A plastic cap closes the electronics end of a robot joint beside a coffee machine. The joint between cap and metal housing must keep out splashes and steam, and must seal again after service.

- Housing rim: a tube, Ø100 outside and Ø94 inside, cut off flat at 15° to square.
- Cap: a step parallel to that cut stands 2 mm off the rim when the cap's screws are home. Measured square to the tube, it spans Ø96 to Ø100.5.
- Screws bear on posts, so the gap is fixed and the seal gets no more force than it makes itself.
- Both faces are as cast, cut or moulded, without a groove.
- Yearly need: 800.

With the gap fixed at 2 mm, the seal must be soft: it has to fill small errors in the rim without bowing the cap between its screws. Closed-cell EPDM foam does so and does not soak up water. A 3 mm sheet is squeezed by 1 mm, a third of its thickness.

The slanted cut turns the round rim into an ellipse, longer by 1 / cos 15°. The gasket is therefore an oval ring, 102.9 × 99.4 mm outside and 96.7 × 93.4 inside. A round ring would hang off the rim at the long ends.

Its outline is 0.3 mm smaller all round than the rim's outer edge, which leaves room to lay it clear of the cap on the way down. The band is about 3 mm wide, of which some 1.7 mm lies under the cap's step. Flat and constant in thickness, it is die cut.

CAD program (CadQuery, mm):

```python
"""Large gasket, drawn flat: z = 0 lies on the slanted rim, z is square to the cut, and x runs up its slope."""

import math
import cadquery as cq

WALL = 3  # housing at its rim
RIM_SLANT = 15
GASKET = 3
GASKET_INSET = 0.3


class Size:
    """One size of joint. Its axis is z, toward the cap; the side port's axis is x."""

    def __init__(self, barrel):
        self.barrel = barrel
        self.room = self.barrel - 2 * WALL


LARGE = Size(barrel=100)
j = LARGE

stretch = 1 / math.cos(math.radians(RIM_SLANT))
gasket = (
    cq.Workplane("XY")
    .ellipse(stretch * j.barrel / 2 - GASKET_INSET, j.barrel / 2 - GASKET_INSET)
    .ellipse(stretch * j.room / 2 - GASKET_INSET, j.room / 2 - GASKET_INSET)
    .extrude(GASKET)
)

result = gasket
```
